A charcoal grill's air is set by turning its ash pan, and this lever does the turning from outside. The datum is the pan's axis and flat underside, to which the lever is fixed within 125 mm radius. The surrounding drum, 200 mm in radius, has two opposite slots, 51 mm wide and 3.5 mm high, centred 1 mm below the datum. The lever must turn 5.5° each way and be stopped by them. Below the pan there are 10 mm of height. Outside the drum, 211 mm from the axis, a finger grip pivots on the lever's top face. It is 10.5 mm wide with a heel 6 mm past the pivot, folds against the drum, where it leaves the pivot 5° inward of square to the lever, and must stop when swung out by 40°, at 35° outward of square. Its tip is then 240 mm out and 60 mm to one side, and may be pushed down with 50 N. Outdoors; the pan reaches 400 °C. 20,000 a year.

A push on the grip bends and twists the strip just outside the drum. There the grip's stop, a 3 mm peg that I count as a hole, leaves 9 mm of the width: 50 N × 37 mm gives about 310 MPa of bending and 50 N × 60 mm about 290 MPa of twist, together some 590 MPa. Soft stainless yields near 210 MPa, so I use hard-rolled 301, 2 mm thick. It keeps its hardness at the pan's 400 °C.

The same push would lever the pan upward. I therefore run the strip right across, 204 mm past the axis and through the far slot, whose edge holds the tail with only 50 × 40 / 400 = 5 N.

The width is 12 mm: at 5.5° the strip's edge has moved 25 mm from the slot's middle, where the slot ends. The 2 mm thickness leaves 0.75 mm above and below.

For the grip's stop I half-shear a 3 mm peg, 1.2 mm high, out of the strip about 7.5 mm inboard of the pivot, so it needs no extra piece. Peg, outline and three 4.1 mm rivet holes all come from one press stroke.

CAD program (FreeCAD, mm):

```python
"""Air lever. z = 0 is the strip's underside, 2 mm below the datum: its top face lies against the pan."""

import FreeCAD as App
import Part
from FreeCAD import Vector

RIVET_D = 4
RIVET_PLAY = 0.1
LEVER_W, LEVER_T, LEVER_TAIL, LEVER_NOSE = 12, 2, 204, 6
LEVER_RIVETS = (120, -120)  # under the pan
GRIP_PIVOT_R = 211
GRIP_W = 10.5
GRIP_CORNER = 2.5
GRIP_ANGLE = 35
PEG_D, PEG_H, PEG_ARM = 3, 1.2, 3.5  # half-sheared in the lever, it stops the grip's heel

PEG_PLACE = App.Placement(
    Vector(GRIP_PIVOT_R, 0, 0), App.Rotation(Vector(0, 0, 1), GRIP_ANGLE)
).multVec(Vector(-(GRIP_W + PEG_D) / 2, PEG_ARM, 0))

peg = Part.makeCylinder(PEG_D / 2, PEG_H, PEG_PLACE)

lever = Part.makeBox(
    GRIP_PIVOT_R + LEVER_NOSE + LEVER_TAIL, LEVER_W, LEVER_T, Vector(-LEVER_TAIL, -LEVER_W / 2, 0)
)
corners = [e for e in lever.Edges if abs(e.tangentAt(e.FirstParameter).z) > 0.99]
lever = lever.makeFillet(GRIP_CORNER, corners)

holes = [
    Part.makeCylinder((RIVET_D + RIVET_PLAY) / 2, LEVER_T, Vector(x, 0, 0))
    for x in (GRIP_PIVOT_R, *LEVER_RIVETS)
]
lever = lever.cut(holes)
lever = lever.fuse(peg.translated(Vector(0, 0, LEVER_T))).cut(peg).removeSplitter()

result = lever
Part.show(result)
```
